Design the side of a busway housing, 191 mm high outside, for the 240 mm next to a joint. The run hangs by its two sides from supports 2 m apart; with its own weight and 900 N on top, each side sees about 520 N m of bending.

Datum: the end face (x = 0), mid-height (z = 0) and the section's centre line (y = 0). The outer face is at y = −135. Inside it, at y = −132.5, lie the legs of the inner housing and a cast end block. Lids lie under the top and bottom edges with their outer faces at z = ±93, and reach out to y = −128.

Fixings to pass: M12 box bolts at x = 22, z = ±74; M12 flange bolts at x = 94, z = ±73, whose nuts may sit 1 mm off; 4.8 mm rivets at x = 147, z = ±72.5, and through the lids at x = 94 and 150, y = −117. Indoor air; 2,400 a year.

A folded channel gives the side its stiffness and laps over both lids. It is 2.5 mm steel, 191 mm high, with 30 mm lips that reach past the lid rivets. At the weakest section, x = 94, where two bolt holes and two rivet holes line up, the modulus is about 20,500 mm³, so 520 N m gives 25 MPa. Stiffness in handling and room for the folds count for more than strength.

The inside bend radius is 2.5 mm, one thickness. It ends at y = −130, clear of the lids' edges.

Holes follow what each fixing needs: 13 mm for the box bolts, 14 mm for the flange bolts because their nuts may be 1 mm off, and 6 mm for the 4.8 mm rivets, which takes up the tolerance of the folds.

It is laser cut, folded twice and powder coated. For a few thousand a year this needs no dedicated tool.

CAD program (build123d, mm):

```python
"""Left side channel."""

from build123d import *

CASE_W, CASE_H, CASE_LIP = 270, 191, 30
STUB = 240  # each section runs on to its next joint and is cut off here
PLATE = 2.5
COVER_X, COVER_Z = 22, 74  # seats of the joint box, alike at both ends: ISO 261 M12
FLANGE_BOLT_X, FLANGE_BOLT_Z = 94, 73
LEFT_RIVET_X = 147
RIVET_Z = 72.5
LID_RIVET_X = 150
LID_RIVET_Y = 117
M12_CLEAR = 13
FLANGE_BOLT_HOLE = 14
RIVET_CLEAR = 6
PLY_LINE = 0.3


def pair(u, v):
    return [(u, -v), (u, v)]


def bent(plane, points, thick, wide, radius=None, edge=0, plies=0):
    """A strip bent along its middle line; plies show as lines along its edges."""
    with BuildPart() as strip:
        with BuildLine(plane) as path:
            FilletPolyline(points, radius=radius or 1.5 * thick)
        start, second = (plane.from_local_coords(p) for p in points[:2])
        with BuildSketch(Plane(start, x_dir=plane.z_dir, z_dir=second - start)) as section:
            Rectangle(wide, thick)
            if edge:
                fillet(section.vertices(), edge)
            if plies:
                with GridLocations(wide, thick / plies, 2, plies - 1):
                    RegularPolygon(PLY_LINE, 4, mode=Mode.SUBTRACT)
        sweep(path=path.wire())
    return strip.part


rivet_x = LEFT_RIVET_X

web, lip, top = (PLATE - CASE_W) / 2, CASE_LIP - CASE_W / 2, (CASE_H - PLATE) / 2
with BuildPart() as channel:
    add(bent(Plane.YZ.offset(STUB / 2), [(lip, -top), (web, -top), (web, top), (lip, top)], PLATE, STUB))
    with BuildSketch(Plane.XZ):
        with Locations(pair(COVER_X, COVER_Z)):
            Circle(M12_CLEAR / 2)
        with Locations(pair(FLANGE_BOLT_X, FLANGE_BOLT_Z)):
            Circle(FLANGE_BOLT_HOLE / 2)
        with Locations(pair(rivet_x, RIVET_Z)):
            Circle(RIVET_CLEAR / 2)
    extrude(amount=CASE_W, mode=Mode.SUBTRACT)
    with Locations((FLANGE_BOLT_X, -LID_RIVET_Y), (LID_RIVET_X, -LID_RIVET_Y)):
        Hole(RIVET_CLEAR / 2)

result = channel.part
```
